Needed: the front right foot of a router gantry. It rolls on a plywood table with no side guidance, and turns the drive belt round the motor's pulley.

Datum: x outward from the lift rails' seat, y forward from the pulley's axis, z up from the table; pulley at x = 9.
- Wheel: one 608 bearing on an M8 x 40 bolt, at x = 3, y = 56, touching the table.
- Side plate above: underside z = 64 up to y = 34, and z = 38 behind y = −23. M5 nuts at (−3, 28), (21, 28), (21, −32). Key slots at x 4 to 14, y −21 to −13.5 and 13.5 to 21.
- Belt idlers: 18 mm over flanges, 14 mm high, bore 5, at x = 23, y = ±9.5, z = 49.5; 115 N each.
- Pulley: 13 mm over flanges, from z = 43 to 62. The belt is 10 mm wide and runs along y at x = 29 to 30.4.
- A table stop meets a flat face at y = 71; a home switch lies above it, on the block's top at z = 64. Its two M2 screws stand at x = 13.25 and 22.75, y = 62.6, and can be set 1.2 mm each way along y.
- Wheel load 50 N. Chips lie on the table. The plate's motor deck reaches 65 °C.
- Volume: 1,000 a year.

A bearing that rolls on plywood wants its axle held on both sides. I fork the leg round it, with cheeks about 10 mm thick and 1 mm of air round the outer ring. Small lands touch only the inner ring, so the M8 bolt can be tight while the wheel turns. The cheeks end 3 mm above the table, to pass over chips, and behind the wheel the leg slopes up to 28 mm.

Behind the leg a cradle runs under the motor's deck. Its roof and floor carry both idlers' axles at each end, since 115 N on one end alone would tilt them. Two keys in the deck take the belt's pull, and three M5 screws, 60 mm apart along the plate, clamp the block.

The deck's 65 °C calls for PETG. The block is printed on its front face, so the stop is flat; sideways holes have 45-degree roofs. Inboard of the switch's shelf the top rolls off into a slope.

The model, in CadQuery:

```python
"""Right front wheel block.

x and z are the brief's; y is 117 more than there, since the pulley's axis stands at y = 117 here.
"""

import math
import cadquery as cq

X, Y, Z = cq.Vector(1, 0, 0), cq.Vector(0, 1, 0), cq.Vector(0, 0, 1)
CLEAR = {2: 2.4, 5: 5.5, 8: 8.4}  # clearance holes
SINK = {5: 10.5}  # counterbores, with room for the driver or socket
NUT = {2: (4, 1.6, 1.6), 5: (8, 4.7, 6.2), 8: (13, 6.8, 9.2)}  # ISO 4032 for M2, else ISO 7040: across flats, hexagon's height, whole height
NUT_PLAY = 0.3
LEAD_IN = 0.6
BEARING_RING = 12.5
BEARING_D = 22
BEARING_W = 7
BEARING_GAP = 1  # round the outer ring in its pocket
DECK = 6
PULLEY_HUB = 6
PULLEY_FACE = 11
PULLEY_AT = 8  # hub from the motor's face
BELT_DROP = PULLEY_AT + PULLEY_HUB + 1 + PULLEY_FACE / 2  # middle of the belt from the motor's face
IDLER_D, IDLER_FLANGE, IDLER_W, IDLER_SLEEVE = 12, 18, 14, 8
IDLER_SPREAD, IDLER_OFFSET = 9.5, 14  # idlers from the pulley, along and across the belt
IDLER_ROOF, IDLER_FLOOR, IDLER_GAP, PULLEY_ROOM = 3.7, 4.5, 1, 16  # what holds an idler's axle under its head and over its nut
BELT_OFFSET = IDLER_OFFSET + IDLER_D / 2  # belt's back from the pulley's axis
SWITCH_T = 6.4
SWITCH_HOLES = 9.5
SWITCH_PRESSED = 8.4  # striker from the screw holes at the hard stop; each switch is set to trip 0.7 before it, and bears 0.8
SWITCH_SET, SWITCH_WALL = 1.2, 3  # its slots allow so much each way, for 0.8 of scatter in the switch and 0.2 in the print
PLATE_T = 33
PLATE_FOOT = 38
TOWER_FRONT = 94
HOUSING_Y = (91, 151)
HOUSING_Z = (64, 135)
HOUSING_X = -12
MOTOR_X = 9
Y_MOTOR_Y, Y_MOTOR_Z = 117, HOUSING_Z[0] + DECK
Y_BELT_X, Y_BELT_Z = MOTOR_X + BELT_OFFSET, Y_MOTOR_Z - BELT_DROP
BELT_WAY_X, BELT_WAY_Z = Y_BELT_X - 1, (Y_BELT_Z - 6, Y_BELT_Z + 6)
FRONT_Y = (138, 188)
FRONT_WHEEL_Y, WHEEL_X, FORK_X, FORK_FOOT = 173, 3, (-12, 18), 3
FORK_HEEL = 28
FORK_TOE_R = 9
SHELF_X = 4
BROW_R, BROW_EDGE_R = 24, 8  # a brow that rolls off into a slope
FRONT_BOLTS = (-3, 21)
FRONT_BOLT_Y = 145
TAIL_BOLT_Y = 85
CRADLE_X, CRADLE_FOOT, TAIL_X, TAIL_END = 31, 29, 15, 77  # the front wheel block runs back under the Y motor
KEY_X = (4, 14)
KEY_YS = (96, 130.5)
KEY_L = 7.5
KEY_H = 3
Y_SWITCH_X = 18
UP = -Y  # upward on the printer


def block(x, y, z):
    """A box between two values of x, y and z."""
    return cq.Workplane("XY").box(x[1] - x[0], y[1] - y[0], z[1] - z[0], centered=False).translate((x[0], y[0], z[0]))


def hole(at, d, start, end):
    """A hole that lies flat on the printer, with a roof of 45 degrees."""
    r, ridge = d / 2, 0.55 * d
    q = r / math.sqrt(2)
    return (
        cq.Workplane(cq.Plane(at.origin, UP, at.zDir))
        .workplane(offset=start)
        .moveTo(q, q)
        .threePointArc((-r, 0), (q, -q))
        .lineTo(ridge, ridge - 2 * q)
        .lineTo(ridge, 2 * q - ridge)
        .close()
        .extrude(end - start)
    )


def prism(plane, points, start, end):
    """A polygon, extruded between two heights over its plane."""
    return cq.Workplane(plane).workplane(offset=start).polyline(points).close().extrude(end - start)


def polar(r, degrees, centre=(0, 0)):
    return centre[0] + r * math.cos(math.radians(degrees)), centre[1] + r * math.sin(math.radians(degrees))


# A bolt is (at, d, length, grip); at: under the head; grip: from there to the nut


def bolt_hole(bolt, sunk=0, pocket=0):
    """Clearance hole; a counterbore; a hexagon pocket behind the nut."""
    at, d, length, grip = bolt
    tool = hole(at, CLEAR[d], 0, -length - 1)
    if sunk:
        tool = tool.union(hole(at, SINK[d], 0, sunk))
    if pocket:
        flats = NUT[d][0] + NUT_PLAY
        tool = tool.union(cq.Workplane(at).workplane(offset=-grip - pocket).polygon(6, 2 * flats / math.sqrt(3)).extrude(pocket))
    return tool


def bearing_pocket():
    """Room for a 608 bearing, open below, with a land on each side for its inner ring."""
    r, half = BEARING_D / 2 + BEARING_GAP, BEARING_W / 2
    room = (
        cq.Workplane("YZ", origin=(WHEEL_X - half - BEARING_GAP, FRONT_WHEEL_Y, BEARING_D / 2))
        .moveTo(-r, -BEARING_D)
        .lineTo(-r, 0)
        .threePointArc((0, r), (r, 0))
        .lineTo(r, -BEARING_D)
        .close()
        .extrude(2 * (half + BEARING_GAP))
    )
    for k in (-1, 1):
        foot = cq.Vector(WHEEL_X + k * half, FRONT_WHEEL_Y, BEARING_D / 2)
        room = room.cut(cq.Workplane(obj=cq.Solid.makeCone(BEARING_RING / 2 - 0.5, BEARING_RING / 2 + 0.5, BEARING_GAP, foot, X * k)))
    return room


def switch_slot(bolt):
    """A switch's screw in a slot along y, and a channel in which its nut slides and can't turn."""
    at, d, length, grip = bolt
    flats, tall = NUT[d][0] + NUT_PLAY, NUT[d][2] + NUT_PLAY
    r, ridge, s = CLEAR[d] / 2, 0.55 * CLEAR[d], SWITCH_SET
    q = r / math.sqrt(2)
    slot = (
        cq.Workplane(cq.Plane(at.origin, UP, at.zDir))
        .moveTo(s, r)
        .lineTo(-s, r)
        .threePointArc((-s - r, 0), (-s, -r))
        .lineTo(s, -r)
        .threePointArc(polar(r, -67.5, (s, 0)), (s + q, -q))
        .lineTo(s + ridge, ridge - 2 * q)
        .lineTo(s + ridge, 2 * q - ridge)
        .lineTo(s + q, q)
        .threePointArc(polar(r, 67.5, (s, 0)), (s, r))
        .close()
        .extrude(-length - 2)
    )
    x, y, z = at.origin.toTuple()
    channel = block(
        (x - flats / 2, x + flats / 2),
        (y - SWITCH_SET - flats / math.sqrt(3), y + SWITCH_PRESSED),
        (z - grip - tall, z - grip),
    )
    return slot.union(channel)


def idler_land(bolt, k):
    """The idler's sleeve stands between two lands, and its axle is held on both sides."""
    foot = bolt[0].origin + Z * (k * IDLER_W / 2 - IDLER_ROOF - IDLER_W / 2)
    return cq.Workplane(obj=cq.Solid.makeCone(IDLER_SLEEVE / 2, IDLER_SLEEVE / 2 + IDLER_GAP, IDLER_GAP, foot, Z * k))


def idler_axle(x, y, z):
    return cq.Plane((x, y, z + IDLER_W / 2 + IDLER_ROOF), X, Z), 5, 30, IDLER_ROOF + IDLER_W + IDLER_FLOOR


FRONT_FIXING = [(cq.Plane((x, FRONT_BOLT_Y, HOUSING_Z[0] - 10), Y, -Z), 5, 25, 16) for x in FRONT_BOLTS]
TAIL_FIXING = (cq.Plane((FRONT_BOLTS[1], TAIL_BOLT_Y, CRADLE_FOOT), Y, -Z), 5, 25, 16)
Y_IDLERS = [idler_axle(MOTOR_X + IDLER_OFFSET, Y_MOTOR_Y + k * IDLER_SPREAD, Y_BELT_Z) for k in (-1, 1)]
WHEEL_BOLT = (cq.Plane((FORK_X[1], FRONT_WHEEL_Y, BEARING_D / 2), Y, X), 8, 40, FORK_X[1] - FORK_X[0] - 3)
Y_SWITCH_FIXING = [
    (cq.Plane((Y_SWITCH_X + k * SWITCH_HOLES / 2, FRONT_Y[1] - SWITCH_PRESSED, HOUSING_Z[0] + SWITCH_T), Y, Z), 2, 12, SWITCH_T + SWITCH_WALL)
    for k in (-1, 1)
]


def fork():
    """A leg that tapers to the two cheeks of a bearing on the table."""
    (heel, toe), top = FRONT_Y, HOUSING_Z[0]
    knee = FRONT_WHEEL_Y - (BEARING_D / 2 + BEARING_GAP + 3)
    section = [(FORK_X[0], FORK_FOOT), (FORK_X[1], FORK_FOOT), (FORK_X[1], 22), (BELT_WAY_X, 36), (BELT_WAY_X, top), (FORK_X[0], top)]
    leg = (
        prism("YZ", [(toe, FORK_FOOT), (knee, FORK_FOOT), (heel, FORK_HEEL), (heel, top), (toe, top)], -PLATE_T, PLATE_T)
        .edges(cq.selectors.NearestToPointSelector((0, knee, FORK_FOOT)))
        .fillet(FORK_TOE_R)
    )
    return prism("XZ", section, -toe, -heel).intersect(leg)


def brow_waste():
    """What the right front block loses inboard of the switch's shelf."""
    start, top = HOUSING_Y[1], HOUSING_Z[0]
    centre = (start, top - BROW_R)
    brow = (
        cq.Workplane("YZ", origin=(HOUSING_X, 0, 0))
        .moveTo(start, top)
        .threePointArc(polar(BROW_R, 67.5, centre), polar(BROW_R, 45, centre))
        .polarLine(2 * BROW_R, -45)
        .hLineTo(start)
        .close()
        .extrude(PLATE_T)
        .faces("<X")
        .edges()
        .filter(lambda edge: edge.Center().y > start + 1 and edge.Center().z > FORK_HEEL)
        .fillet(BROW_EDGE_R)
    )
    return block((HOUSING_X, SHELF_X), (start, FRONT_Y[1]), (BEARING_D + 2, top)).cut(brow)


def cradle():
    """A beam under the Y motor's deck: a wall, a roof and a floor round the pulley and both idlers."""
    top, rear, rise = HOUSING_Z[0], TOWER_FRONT + 0.3, PLATE_FOOT - CRADLE_FOOT
    toe, flare = FRONT_Y[0] + BELT_WAY_Z[1] - CRADLE_FOOT, CRADLE_X - BELT_WAY_X
    reach, half, funnel = IDLER_FLANGE / 2 + IDLER_GAP, IDLER_W / 2 + IDLER_GAP, polar(PULLEY_ROOM / 2, 225, (MOTOR_X, Y_MOTOR_Y))
    wall, end = MOTOR_X + IDLER_OFFSET - reach, Y_MOTOR_Y + IDLER_SPREAD + reach
    bay = [(CRADLE_X, rear), (CRADLE_X, end), (wall, end), (wall, Y_MOTOR_Y), funnel, (wall, sum(funnel) - wall), (wall, rear)]
    section = [(HOUSING_X, PLATE_FOOT), (TAIL_X - rise, PLATE_FOOT), (TAIL_X, CRADLE_FOOT), (CRADLE_X, CRADLE_FOOT), (CRADLE_X, top), (HOUSING_X, top)]
    part = (
        prism("XZ", section, -toe, -rear)
        .cut(prism("YZ", [(FRONT_Y[0], CRADLE_FOOT), (toe, CRADLE_FOOT), (toe, BELT_WAY_Z[1])], HOUSING_X, CRADLE_X))
        .cut(prism("XY", [(CRADLE_X, FRONT_Y[0]), (CRADLE_X, toe), (BELT_WAY_X, toe), (BELT_WAY_X, FRONT_Y[0] + flare)], CRADLE_FOOT, top))
        .union(block((TAIL_X, CRADLE_X), (TAIL_END, rear), (CRADLE_FOOT, PLATE_FOOT)))  # a tail under the plate's foot, for the third screw
    )
    for y in KEY_YS:
        part = part.union(prism("YZ", [(y, top), (y + KEY_L, top), (y + KEY_L - KEY_H, top + KEY_H), (y, top + KEY_H)], *KEY_X))
    return (
        part.edges("|Y and >Z")
        .chamfer(LEAD_IN)
        .cut(prism("XY", bay, Y_BELT_Z - half, Y_BELT_Z + half))
        .cut(block((BELT_WAY_X, CRADLE_X), (rear, toe), BELT_WAY_Z))
        .cut(hole(cq.Plane((MOTOR_X, Y_MOTOR_Y, 0), X, Z), PULLEY_ROOM, Y_BELT_Z - half, top))  # its wall leads the belt's end round the pulley
    )


top = HOUSING_Z[0]
part = fork().union(cradle()).cut(brow_waste())
for bolt in Y_IDLERS:
    for k in (-1, 1):
        part = part.union(idler_land(bolt, k))
    part = part.cut(bolt_hole(bolt, sunk=DECK, pocket=CRADLE_FOOT))

cheek = BEARING_W / 2 + BEARING_GAP
part = (
    part.cut(bearing_pocket())
    .cut(block((WHEEL_X - cheek, WHEEL_X + cheek), (FRONT_WHEEL_Y + 8, FRONT_WHEEL_Y + 20), (0, BEARING_D + BEARING_GAP)))
    .cut(bolt_hole(WHEEL_BOLT, pocket=60))
)
for bolt in FRONT_FIXING:
    part = part.cut(bolt_hole(bolt, sunk=top))
part = part.cut(bolt_hole(TAIL_FIXING))
for bolt in Y_SWITCH_FIXING:
    part = part.cut(switch_slot(bolt))

result = part
```
